- A robot joint turns between two legs: a reducer carries one side, this piece the other. It also leads the arm's wiring out of the joint. Two joints per arm use it; ten a year.
- Datum: the end face of the joint's barrel, at least 84 mm across, with a 60 mm bore and six M3 threads on a 72 mm circle.
- The leg's inner face is 9 mm away, its outer face 17 mm. A 6805 ball bearing (25 x 37 x 7 mm) sits in the leg, flush with the outer face.
- One joint swings 120° each way, the other from 0 to 160°.
- Up to six wire bundles of 3.2 mm, together about 10 mm across, run through the middle and twist as the joint turns.
- Radial load up to 230 N.

Wiring and bearing share the axis, so the piece is a hollow stub. The bearing's 25 mm bore sets the outside. A 19 mm hole leaves a 3 mm wall there and gives the 10 mm bundle room to twist; both mouths are chamfered so that they don't cut the wires.

It is turned from aluminium 6061 in two chuckings. A 2 mm deep pilot, 0.04 mm under the 60 mm bore, centres it on the barrel. The 84 mm flange is 4 mm thick, and six countersunk M3 screws lie flush in it, so 5 mm stays free to the leg.

From the flange a 28.5 mm neck leads to the bearing seat, and its shoulder locates the inner ring without touching the outer one. The seat is 0.011 mm over 25 mm, a light press. Strength is no issue: 230 N acts 9.5 mm from the flange, which makes about 1 MPa in the neck.

The model, in FreeCAD:

```python
"""Trunnion."""

import math
import FreeCAD as App
import Part
from FreeCAD import Vector

BARREL_HALF = 41
CHAMBER_D = 60
FORK = 50
FORK_T = 8
TRUNNION_D = 84
TRUNNION_T = 4
TRUNNION_PCD = 72
TRUNNION_BORE = 19
FIT = 0.04
PILOT = 2
SHAFT_PRESS = 0.011

B6805 = (25, 7, 28.8)  # bore, width, inner_d
CLEARANCE = {2.5: 2.9, 3: 3.4, 4: 4.5, 5: 5.5, 6: 6.6, 8: 9}
Z = Vector(0, 0, 1)


def ring(pcd, count, start=0):
    return [(pcd / 2 * math.cos(a), pcd / 2 * math.sin(a)) for a in (math.radians(start + 360 * k / count) for k in range(count))]


def turned(profile):
    """Revolves a closed profile of (diameter, z) about the z axis."""
    points = [Vector(d / 2, 0, z) for d, z in profile]
    return Part.Face(Part.makePolygon(points + points[:1])).revolve(Vector(0, 0, 0), Z, 360)


def clear(m, grip):
    """A clearance hole, countersunk for the screw's head, down from the origin."""
    d, head = CLEARANCE[m], 2.24 * m
    return turned([(0, 0), (head, 0), (d, (d - head) / 2), (d, -grip), (0, -grip)])


TRUNNION_END = FORK + FORK_T - BARREL_HALF


def trunnion(flange_d, pilot_d, inside, end, bearing):
    """A hollow stub that carries a bearing and lets the harness through."""
    bore, width, inner_d = bearing
    seat, pilot = end - width, pilot_d - FIT
    return turned([
        (inside + 2, -PILOT),
        (pilot - 1, -PILOT),
        (pilot, 0.5 - PILOT),
        (pilot, 0),
        (flange_d, 0),
        (flange_d, TRUNNION_T - 0.5),
        (flange_d - 1, TRUNNION_T),
        (inner_d - 0.3, TRUNNION_T),
        (inner_d - 0.3, seat),
        (bore + SHAFT_PRESS, seat),
        (bore + SHAFT_PRESS, end - 0.5),
        (bore - 1, end),
        (inside + 1, end),
        (inside, end - 0.5),
        (inside, 1 - PILOT),
    ])


def make_trunnion():
    part = trunnion(TRUNNION_D, CHAMBER_D, TRUNNION_BORE, TRUNNION_END, B6805)
    hole = clear(3, TRUNNION_T)
    return part.cut([hole.translated(Vector(x, y, TRUNNION_T)) for x, y in ring(TRUNNION_PCD, 6)])


result = make_trunnion()
Part.show(result)
```
